- A 20 mm carbon tube joins a removable wing panel to the aircraft. It passes through thin ribs, which can't carry its side load alone.
- This part ties the tube to the spar's web at a rib.
- Datum: the leading edge at the panel's root for y, the chord plane for z.
- Tube axis at y = 110, z = 9, square to the rib.
- Web: rear face at y = 93, upright. The rib's face is square to it and flat. Both are plywood.
- Skins leave room from z = −12 to +29.
- Worst load: 413 N, up or down, at the outer of the two places in each panel.
- Four per aircraft, 600 a year.

The 413 N has to travel 17 mm, from the tube's axis to the web. I cut the collar by laser from 6 mm birch plywood, and bond it to web, rib and tube.

Round the tube it is a ring of 15 mm radius with a 20.1 mm bore, which leaves about 5 mm of wood. Toward the web it runs on at its full 30 mm height, so there is no neck. Its flat end has 30 × 6 = 180 mm² of glue. If that alone took the load, the shear would be 2.3 MPa; the side face on the rib adds about 540 mm², and keeps the 17 mm lever from peeling the end off the web.

The outline reaches from z = −6 to +24, clear of both skins. It is the same seen from either side, so one shape serves both wings.

The part in FreeCAD (millimetres):

```python
"""Joiner collar, drawn lying flat: the program's x is the wing's y, its y is the wing's z, and its z runs along the tube."""

import FreeCAD as App
import Part
from FreeCAD import Vector

PLY, THICK_PLY = 3, 6  # birch plywood
PLAY = 0.1  # in a glued slot or hole
SPAR_Y = 90
JOINER_D = 20
JOINER_Y = 110
JOINER_Z = 9
COLLAR_R = 15

tube_d = JOINER_D

x0 = SPAR_Y + PLY + PLAY / 2
y0, y1 = JOINER_Z - COLLAR_R, JOINER_Z + COLLAR_R

# Straight sides from the spar, closed by a half circle around the tube
sides = Part.makePolygon([
    Vector(JOINER_Y, y1, 0),
    Vector(x0, y1, 0),
    Vector(x0, y0, 0),
    Vector(JOINER_Y, y0, 0),
])
end = Part.Arc(
    Vector(JOINER_Y, y0, 0),
    Vector(JOINER_Y + COLLAR_R, JOINER_Z, 0),
    Vector(JOINER_Y, y1, 0),
).toShape()
outline = Part.Wire(sides.Edges + [end])
piece = Part.Face(outline).extrude(Vector(0, 0, THICK_PLY))

tube_hole = Part.makeCylinder((tube_d + PLAY) / 2, THICK_PLY + 2, Vector(JOINER_Y, JOINER_Z, -1))

result = piece.cut(tube_hole)
Part.show(result)
```
